Heights are from the motor's mounting face; the shaft stands upright in a drone motor.

- It turns in two 695 bearings, bore 5 mm, at 3 to 7 mm and 16 to 20 mm. A washer spring pushes the upper one upward with 19 N.
- Below the lower bearing, an M3 screw with a washer has to pull that bearing's inner ring up with the shaft.
- The aluminium cap that spins with the shaft has a 5.00 mm bore from 21 to 27.5 mm and must not come off it.
- The propeller sits on the cap at 27.5 mm and centres on a 4 mm pilot, at most 6 mm high. It is screwed to the cap, which also carries the magnets, so no drive torque passes through the shaft.
- Load: 30 N of lift, up to 6,000 rpm, outdoors.
- 1,800 a year.

The shaft locates the rotor and carries lift, but not torque, so it needs no key or flat. It is 420 stainless, turned with stock, hardened to 34 HRC and ground, which gives the bearings a true seat that resists rust.

The 5 mm journal runs from 3 to 20 mm. A collar, 7 mm across and 1 mm high, fills the gap between the upper bearing and the cap: the spring's push ends on it, and it stops the cap when that is pressed on. The press seat above is 5.03 mm, 0.03 mm larger than the cap's bore.

The stub is 3.98 mm across and stands 5.5 mm above the propeller's seat. An M3 thread, 7 mm deep, enters the lower end, where the journal still has 1 mm of wall. Lift there gives 30 / 12.6 mm² = 2.4 MPa. The end is level with the bearing's lower face, so the washer bears on both.

The model, in OpenSCAD:

```openscad
// Motor shaft.

$fn = 96;
eps = 0.01;

PITCH = [[3, 0.5], [4, 0.7], [5, 0.8]];
SPINDLE_TOP = 20;
BEARING_BORE = 5;
BEARING_Z = [3, 16];
CAP_HUB_Z = 21;
SEAT_Z = 27.5;
STUB_D = 4;
STUB_TOP = 33;
COLLAR_D = 7;
SHAFT_PRESS = 0.03;
SHAFT_THREAD = 7;


// A solid of revolution about z through corners [radius, z].
module spun(profile) {
    rotate_extrude() polygon(profile);
}


// A blind tapped hole below z = 0, with its drilled run-out.
module tapped(size, depth) {
    pitch = lookup(size, PITCH);
    core = (size - pitch) / 2;
    end = -depth - 2 * pitch;
    spun([[0, eps], [size / 2, eps], [size / 2, -depth], [core, -depth], [core, end], [0, end - core * tan(20)]]);
}


function shaft_profile() =
    let (journal = BEARING_BORE / 2, seat = (BEARING_BORE + SHAFT_PRESS) / 2, stub = STUB_D / 2 - 0.01, end = BEARING_Z[0])
    [[0, end], [journal - 0.3, end], [journal, end + 0.3], [journal, SPINDLE_TOP], [COLLAR_D / 2, SPINDLE_TOP], [COLLAR_D / 2, CAP_HUB_Z], [seat, CAP_HUB_Z],
     [seat, SEAT_Z - 0.6], [stub, SEAT_Z - 0.1], [stub, STUB_TOP - 0.4], [stub - 0.4, STUB_TOP], [0, STUB_TOP]];


module shaft() {
    difference() {
        spun(shaft_profile());
        translate([0, 0, BEARING_Z[0]]) rotate([180, 0, 0]) tapped(3, SHAFT_THREAD);
    }
}

shaft();
```
